Two small retainers hold the end of a toy helicopter's tail together: one on each side of the boom, both on the same pin. That makes 40,000 a year.

Take the pin's axis as datum. The pin is smooth, 4.03 mm across, with a chamfered tip. Your piece is pushed on by a child's fingers and must stay where it is put, yet come off again by hand; aim for 10 to 20 N. Its inner face lies against a strut 8 mm wide, which has a recess 6.4 across round the pin, so it has to bear outside that. A free-spinning rotor runs against the outer face of one of them. There is room for 3 mm of thickness and 12 mm of diameter. It should still grip after many rebuilds.

A plain ring with a tight bore would be stiff, and a few hundredths of wear or moulding error would make it jam or fall off. So the bore, 3.95 mm, is cut by two opposite key slots 3.1 wide that reach out to 6.2. Only two lips touch the pin. At the slots' ends the rim is 0.8 mm thick, and it bends there when the lips spread by 0.08. I expect it to slide with 12 to 15 N, still to be tested.

Acetal suits this: it springs back, and the rotor runs on it with little friction. The disc is 9.8 mm across its 18 teeth and 7.8 at their roots, so it bears outside the strut's recess. It is 2.4 thick. A two-plate injection mould makes it, and countersinks on both faces guide the pin in.

CAD program (CadQuery, mm):

```python
"""Toothed disc. The system's locking disc, with a keyhole whose two lips pinch the tail pin."""

import math

import cadquery as cq

AXLE = 4  # the system's axle: grooves and holes have this size
TIGHT = 0.08  # studs and pins are so much larger than what grips them: a stud slides with about 25 N
SNUG = 0.03  # the same for the tail pin in a strut's hole
PIN_D = AXLE + SNUG
LEAD = 0.3  # lead-in chamfers
KEY_W = 3.1
DISC_R, DISC_ROOT, DISC_T, DISC_TEETH = 4.9, 3.9, 2.4, 18
DISC_SLOT = 6.2  # key slots, which also let the disc spring onto the tail pin


def key_slots(length, height):
    """Two key slots along x, with round ends about the axle."""
    r, y = length / 2, KEY_W / 2
    x = math.sqrt(r**2 - y**2)
    return (
        cq.Workplane("XY")
        .moveTo(x, -y)
        .threePointArc((r, 0), (x, y))
        .lineTo(-x, y)
        .threePointArc((-r, 0), (-x, -y))
        .close()
        .extrude(height)
    )


pitch, bore = 2 * math.pi / DISC_TEETH, PIN_D - TIGHT
tooth = ((DISC_ROOT, -0.36), (DISC_R, -0.14), (DISC_R, 0.14), (DISC_ROOT, 0.36))
outline = [
    (r * math.cos(pitch * (k + part)), r * math.sin(pitch * (k + part)))
    for k in range(DISC_TEETH)
    for r, part in tooth
]
disc = (
    cq.Workplane("XY")
    .polyline(outline)
    .close()
    .circle(bore / 2)
    .extrude(DISC_T)
    .faces("|Z")
    .edges("%CIRCLE")
    .chamfer(LEAD)
    .cut(key_slots(DISC_SLOT, DISC_T))
)

result = disc
```
